- Carries the upper run of a rubber track halfway between sprocket and idler.
- Track: smooth inner face over the middle 196 mm of its width; steel clips lie beyond. Its weight on the roller is up to 60 N, about five times that in jolts.
- Speed: 25 km/h at the belt.
- Room: 120 mm below the belt's inner face, down to the level of the suspension springs' coils. The axle's height can follow the roller.
- Turns on two sealed 6004 bearings, 20 × 42 × 12 mm, on a fixed 20 mm axle. A shoulder and a circlip hold their outer faces 56 mm apart.
- Wet, muddy, gritty, never greased.
- Yearly need: 60.

Wet grit and no grease call for a material that can't rust and runs kindly on rubber. Acetal does both, and it turns cleanly from bar.

The roller is 78 mm across. At 25 km/h it turns at about 1,700 rpm, easy for the bearings, and it ends more than 40 mm above the level of the springs' coils. That diameter also leaves 18 mm of wall round each bearing, so the tight seats can't split it.

It is 56 mm long, flush with the bearings' outer faces, and stays well inside the clip rows. Each end is bored 12 mm deep to 41.92 mm, 0.08 mm under the bearing, for a press fit. Between the seats the bore drops to 37 mm, and its two shoulders keep the outer rings apart. The axle's shoulder and circlip then hold everything, so the roller needs no grooves of its own. All edges are broken by 0.8 mm.

The model, in CadQuery:

```python
"""Return roller."""

import cadquery as cq

ROLLER_R = 39
ROLLER_L = 56
ROLLER_BEARING = (20, 42, 12)
ROLLER_SEAT = ROLLER_BEARING[1] - 0.08

roller = (
    cq.Workplane("XY", origin=(0, 0, -ROLLER_L / 2))
    .circle(ROLLER_R)
    .circle(37 / 2)
    .extrude(ROLLER_L)
    .faces(">Z").workplane(origin=(0, 0, 0))
    .circle(ROLLER_SEAT / 2)
    .cutBlind(-ROLLER_BEARING[2])
    .faces("<Z").workplane(origin=(0, 0, 0))
    .circle(ROLLER_SEAT / 2)
    .cutBlind(-ROLLER_BEARING[2])
)
roller = roller.faces("<Z or >Z").edges().chamfer(0.8)
roller = roller.edges(cq.selectors.RadiusNthSelector(0)).chamfer(0.8)

result = roller
```
